This piece bolts a servo motor to its machine and holds the shaft's front bearing. Distances run from the mounting face; angles run anticlockwise from the right, seen from the rear.
- Machine: 110 mm pilot bore, deeper than the 6 mm pilot that enters it; four M8 bolts on a 145 circle at 45°, their 16 mm washers behind the flange, which is 130 square.
- Housing, 17.5 behind: a cross 130 over its arms, arms 85 wide; bore 121.07; M6 threads on a 136 circle at 34° and every 90°. A 1.5 mm O-ring seals it.
- Bearing, 62 × 16, from 5 to 21 behind, clamped by a plate with three M4 on a 74 circle, the first at 90°.
- Lip seal, 47 × 7, from 5.5 ahead to 1.5 behind.
- Shaft: 28 mm in the seal; its circlip, DIN 471 for 30 mm, sits from 3.5 to 5 behind and goes on from the front, before the seal.
- Winding: begins 23.5 behind.

The bearing brings 781 N radially and 213 N forward; peak torque is 14.3 N m. Oil splash, IP65. 30,000 a year.

The shape has a hub, a flange and a cross-shaped neck, and 30,000 a year pay for a die, so I cast it in A380 and machine only seats, joint faces and holes.

The bearing's hub is 70 mm outside, which leaves 4 mm round the ring. Six ribs tie it to the rim, and the web between them goes down to 3 mm. The hub's face stops 0.15 mm short of the ring, so the clamping plate presses on the bearing and not on the casting. In front, the shoulder is relieved to 55 mm and touches only the outer ring.

The M6 screws go in from the front. Their 6 mm heads lie in counterbores 6.5 deep, below the mounting face. The spigot is turned to 121.04, 0.03 under the bore, with the O-ring's groove in it.

Pockets core out the arms' corners. Round each M8 hole the metal stays solid over 16.5 mm, so the washer has a full seat; small cored holes lie outside it.

CAD program (build123d, mm):

```python
"""Front shield."""

import functools
import math
from build123d import *

FLANGE, FLANGE_T, FLANGE_R = 130, 11.5, 13
PILOT_D, PILOT_H = 110, 6  # h7 spigot of the 130 frame
MOUNT_PCD, MOUNT_D, MOUNT_ANGLE = 145, 9, 45  # for four M8 bolts
FACE_STEPS = [(99, 1), (85, 2.5), (65, 1), (55, 0)]  # rings in the pilot's face, from outside: diameter, depth within it
ARM, ARM_R, RECESS_R = 85, 4, 8.5
HOUSING_Z = 17.5
GROOVES, GROOVE_W = (28.3, 33.7), 3.5  # cooling grooves, each side of an arm's middle
GROOVE_DEPTH = 4
TIE_PCD, TIE_ANGLE, TIE_D = 136, 34, 6.6  # four M6 at each end of the housing
TIE_SINK_D = 13
TIE_SINK = 6.5
FRONT_BORE = 121
SPIGOT_L, SPIGOT_WALL, SPIGOT_PLAY = 4.5, 2.6, 0.03  # the play is that in the housing with its stator in
SEAT_GROWTH = 0.07  # the shrunk stator opens both ends of the housing by this, and the spigots are turned to suit
ORING_W = 2
ORING_DEPTH = 1.2
ORING_AT = 2.2
LEAD_IN = 0.5
STOCK, DRAFT, CORE_DRAFT = 0.6, 1.2, 2.5
RIB_T, RIB_ANGLE, RIB_COUNT = 3, 30, 6
POCKET_X, POCKET_Y, POCKET_R, POCKET_FLOOR = (21, 28, 39.5), 61, 61.3, 3.5  # pockets that core out the corners of the shields' arms
RELIEF_D, RELIEF_Z = 55, 3.5  # the bearing stops on its outer ring only
SEAL_D, SEAL_W, SEAL_Z, SEAL_STOP_D = 47, 7, -5.5, 42
FRONT_BEARING, FRONT_BEARING_Z = (30, 62, 16), 5  # 6206: bore, outside, width
FRONT_HUB_D, FRONT_HUB_Z = 70, FRONT_BEARING_Z + FRONT_BEARING[2]
FRONT_RIB_Z = 14
BOLT_SEAT_D, CORNER_CORES, CORNER_FLOOR = 16.5, [(4, 78), (4, -65), (3, 180)], 7  # solid under an M8 washer; cored holes outside it: diameter, angle
RETAINER_PCD, RETAINER_ANGLE, RETAINER_THREAD = 74, 90, 9.5  # three M4
HUB_FACE_Z = FRONT_HUB_Z - 0.15  # the outer ring stands proud by more than its width tolerance, so the retainer clamps it


def polar(r, angle):
    return r * math.cos(math.radians(angle)), r * math.sin(math.radians(angle))


def ring_of(pcd, count, start=0):
    return [polar(pcd / 2, start + 360 * k / count) for k in range(count)]


def turned_by(points, angle):
    c, s = polar(1, angle)
    return [(x * c - y * s, x * s + y * c, *rest) for x, y, *rest in points]


def mirrored(half):
    """An outline from its half at y > 0."""
    return [*half, *[(x, -y, *rest) for x, y, *rest in reversed(half)]]


def lean(height, angle):
    return height * math.tan(math.radians(angle))


def bent(corners, closed=False):
    """Straight runs and tangent arcs through corners (point, radius)."""
    points, ends = [Vector(p) for p, _ in corners], []
    for k, (corner, (_, radius)) in enumerate(zip(points, corners)):
        come, go = (corner - points[k - 1]).normalized(), (points[(k + 1) % len(points)] - corner).normalized()
        back = lean(radius, come.get_angle(go) / 2)
        ends.append((corner - come * back, come, corner + go * back))
    edges = []
    for k, (start, come, end) in enumerate(ends):
        if (k or closed) and (start - ends[k - 1][2]).length > 1e-6:
            edges.append(Edge.make_line(ends[k - 1][2], start))
        if (end - start).length > 1e-6:
            edges.append(Edge.make_tangent_arc(start, come, end))
    return Wire(edges)


def outline(points, plane=Plane.XY):
    """A sketch through corners (x, y), or (x, y, radius)."""
    with BuildSketch(plane) as sketch:
        add(Face(bent([((x, y), sum(radius)) for x, y, *radius in points], closed=True)))
    return sketch.sketch


def section(points):
    """The half section of a round piece, through corners (r, z)."""
    return outline(points, Plane.XZ)


def tube(bore, outside, start, end):
    return section([(bore / 2, start), (outside / 2, start), (outside / 2, end), (bore / 2, end)])


def circles(points, d, plane=Plane.XY):
    with BuildSketch(plane) as sketch:
        with Locations(*points):
            Circle(d / 2)
    return sketch.sketch


def level(z):
    return Plane.XY.offset(z)


def tapped(d, pitch, depth):
    """The room of a blind tapped hole, from z = 0 down: the thread, then the rest of the tap drill and its point."""
    r, end = (d - pitch) / 2, -depth - 1.6 * pitch
    with BuildPart() as hole:
        revolve(section([(0, 0), (d / 2, 0), (d / 2, -depth), (r, -depth), (r, end), (0, end - lean(r, 20))]), Axis.Z)
    return hole.part


def cross(grooved=False):
    """Corners of the body's outline."""
    half, arm, w = FLANGE / 2, ARM / 2, GROOVE_W / 2
    side = [(half, arm, ARM_R)]
    for at in reversed(GROOVES if grooved else ()):
        side += [(half, at + w, 0.5), (half - GROOVE_DEPTH, at + w, 1.5), (half - GROOVE_DEPTH, at - w, 1.5), (half, at - w, 0.5)]
    quarter = [*mirrored(side)[::-1], (arm, arm, RECESS_R)]
    return [p for k in range(4) for p in turned_by(quarter, 90 * k)]


def arm_pockets(z):
    """Wedges between the round wall and the outline: a long one in each arm's free corner, and a short one beside its screw."""
    start, short, long = POCKET_X

    def wedge(end, side):
        nx, ny = polar(1, math.degrees(math.asin((start + end) / 2 / POCKET_R)))  # its slanted side touches the round wall
        return [(POCKET_Y, side * start, 1.1), (POCKET_Y, side * end, 1.5), ((POCKET_R - end * ny) / nx, side * end, 1.5),
                ((POCKET_R - start * ny) / nx, side * start, 1.1)]

    with BuildSketch(level(z)) as sketch:
        with PolarLocations(0, 4):
            add(outline(wedge(long, -1)))
            add(outline(wedge(short, 1)))
    return sketch.sketch


def spigot_line(bore, face, way):
    """Corners (r, z) of a shield's spigot and joint face; way: 1 if the spigot points to the rear."""
    r = (bore + SEAT_GROWTH - SPIGOT_PLAY) / 2
    corners = [(r - SPIGOT_WALL - 1, SPIGOT_L), (r - LEAD_IN, SPIGOT_L), (r, SPIGOT_L - LEAD_IN), (r, 0), (CROSS_REACH, 0)]
    return [(x, face + way * z) for x, z in corners]


def oring_groove(bore, z):
    return tube(bore - 2 * ORING_DEPTH, bore + SEAT_GROWTH, z - ORING_W / 2, z + ORING_W / 2)


def outside_of(line, way):
    """What the lathe takes off outside a line of corners (r, z), working from the end that way points to."""
    return section([*line, (line[-1][0], line[0][1] + way), (line[0][0], line[0][1] + way)])


def inside_of(line, way):
    return section([*line, (0, line[-1][1]), (0, line[0][1] + way), (line[0][0], line[0][1] + way)])


CROSS_REACH, FLANGE_REACH = math.hypot(FLANGE, ARM) / 2, math.hypot(FLANGE, FLANGE) / 2 - FLANGE_R / 3
TIES, MOUNTS = ring_of(TIE_PCD, 4, TIE_ANGLE), ring_of(MOUNT_PCD, 4, MOUNT_ANGLE)
RETAINER_SCREWS = ring_of(RETAINER_PCD, 3, RETAINER_ANGLE)


def corner_cores(z):
    with BuildSketch(level(z)) as sketch:
        with PolarLocations(MOUNT_PCD / 2, 4, MOUNT_ANGLE):
            for d, angle in CORNER_CORES:
                with Locations(polar((BOLT_SEAT_D + d) / 2, angle)):
                    Circle(d / 2)
    return sketch.sketch


@functools.cache
def front_casting():
    pilot, spigot, hub = PILOT_D / 2, FRONT_BORE / 2, FRONT_HUB_D / 2
    seal, seat, seal_floor = SEAL_D / 2, FRONT_BEARING[1] / 2, SEAL_Z + SEAL_W
    spigot_top, hub_top = HOUSING_Z + SPIGOT_L + STOCK, HUB_FACE_Z + STOCK
    face, depth = [], 0
    for d, next_depth in FACE_STEPS:
        face += [(d / 2 + 0.3, depth - PILOT_H, 0.5), (d / 2 - 0.3, next_depth - PILOT_H, 0.5)]
        depth = next_depth
    with BuildPart() as casting:
        with BuildSketch(level(-STOCK)):
            RectangleRounded(FLANGE, FLANGE, FLANGE_R)
        extrude(amount=FLANGE_T + STOCK, taper=DRAFT)
        extrude(outline(cross(), level(-STOCK)), HOUSING_Z + 2 * STOCK, taper=DRAFT)
        revolve(section([(0, -PILOT_H), *face[::-1], (pilot + 0.4, -PILOT_H), (pilot + 0.7, -STOCK), (pilot, 1), (spigot, HOUSING_Z),
                         (spigot + 0.6, HOUSING_Z), (spigot + 0.4, spigot_top), (0, spigot_top)]), Axis.Z)
        # the hollow round the bearing hub, which ends ahead of the winding
        room = spigot - SPIGOT_WALL
        revolve(section([(0, spigot_top), (0, hub_top), (hub, hub_top), (hub + 0.9, -0.5, 2), (pilot - 7, -0.5, 3), (pilot - 2.5, 3.5, 3),
                         (room - 0.7, 3.5, 2), (room, spigot_top)]), Axis.Z, mode=Mode.SUBTRACT)
        with BuildSketch(level(-1)):
            with PolarLocations((hub + room) / 2, RIB_COUNT, RIB_ANGLE):
                Rectangle(room - hub + 4, RIB_T + 1.2)
        extrude(amount=FRONT_RIB_Z + 1, taper=CORE_DRAFT)
        extrude(circles(RETAINER_SCREWS, 8.9, level(-1)), hub_top + 1, taper=DRAFT)
        # cored pockets, seats and holes
        extrude(corner_cores(HOUSING_Z + STOCK), CORNER_FLOOR - HOUSING_Z - STOCK, taper=CORE_DRAFT, mode=Mode.SUBTRACT)
        extrude(arm_pockets(HOUSING_Z + STOCK), POCKET_FLOOR - HOUSING_Z - STOCK, taper=CORE_DRAFT, mode=Mode.SUBTRACT)
        revolve(section([(0, -PILOT_H), (seal - 0.3, -PILOT_H), (seal - 0.8, seal_floor - STOCK, 0.8), (SEAL_STOP_D / 2 - 0.7, seal_floor - STOCK),
                         (SEAL_STOP_D / 2 - 0.4, RELIEF_Z), (RELIEF_D / 2, RELIEF_Z, 0.8), (RELIEF_D / 2 + 0.3, FRONT_BEARING_Z + STOCK),
                         (seat - 1, FRONT_BEARING_Z + STOCK, 1), (seat - 0.3, hub_top), (0, hub_top)]), Axis.Z, mode=Mode.SUBTRACT)
        with BuildSketch(level(FRONT_BEARING_Z + 2)):
            with PolarLocations(RELIEF_D / 2 + 0.3, len(RETAINER_SCREWS), RETAINER_ANGLE):
                RectangleRounded(4, 9, 1.5)
        extrude(amount=-FRONT_BEARING_Z - 2, taper=CORE_DRAFT + 1, mode=Mode.SUBTRACT)
        extrude(circles(MOUNTS, MOUNT_D - 0.5, level(FLANGE_T)), -FLANGE_T - STOCK, taper=CORE_DRAFT, mode=Mode.SUBTRACT)
        extrude(circles(TIES, TIE_SINK_D - 0.5, level(-STOCK)), TIE_SINK, taper=CORE_DRAFT + 1, mode=Mode.SUBTRACT)
        extrude(circles(TIES, TIE_D - 0.5, level(HOUSING_Z + STOCK)), TIE_SINK - HOUSING_Z - 2 * STOCK, taper=CORE_DRAFT, mode=Mode.SUBTRACT)
    return casting.part


PILOT_LINE = [(PILOT_D / 2 - 2 * LEAD_IN, -PILOT_H - LEAD_IN), (PILOT_D / 2 - 0.01, LEAD_IN - PILOT_H), (PILOT_D / 2 - 0.01, 0), (FLANGE_REACH, 0)]
SEAL_LINE = [(SEAL_D / 2 + 0.6, -PILOT_H - LEAD_IN), (SEAL_D / 2, LEAD_IN - PILOT_H), (SEAL_D / 2, SEAL_Z + SEAL_W), (SEAL_STOP_D / 2 - 1.5, SEAL_Z + SEAL_W)]
FRONT_SEAT_LINE = [(RETAINER_PCD / 2 + 6, HUB_FACE_Z), (FRONT_BEARING[1] / 2 + LEAD_IN, HUB_FACE_Z), (FRONT_BEARING[1] / 2, HUB_FACE_Z - LEAD_IN),
                   (FRONT_BEARING[1] / 2, FRONT_BEARING_Z), (SEAL_STOP_D / 2, FRONT_BEARING_Z), (SEAL_STOP_D / 2, 0)]

with BuildPart() as shield:
    add(front_casting())
    revolve(outside_of(PILOT_LINE, -1), Axis.Z, mode=Mode.SUBTRACT)
    revolve(inside_of(SEAL_LINE, -1), Axis.Z, mode=Mode.SUBTRACT)
    revolve(outside_of(spigot_line(FRONT_BORE, HOUSING_Z, 1), 1), Axis.Z, mode=Mode.SUBTRACT)
    revolve(oring_groove(FRONT_BORE, HOUSING_Z + ORING_AT), Axis.Z, mode=Mode.SUBTRACT)
    revolve(inside_of(FRONT_SEAT_LINE, 1), Axis.Z, mode=Mode.SUBTRACT)
    extrude(circles(MOUNTS, MOUNT_D), FLANGE_T, mode=Mode.SUBTRACT)
    extrude(circles(TIES, TIE_D), HOUSING_Z, mode=Mode.SUBTRACT)
    extrude(circles(TIES, TIE_SINK_D), TIE_SINK, mode=Mode.SUBTRACT)
    with Locations(*[(x, y, HUB_FACE_Z) for x, y in RETAINER_SCREWS]):
        add(tapped(4, 0.7, RETAINER_THREAD), mode=Mode.SUBTRACT)

result = shield.part
```
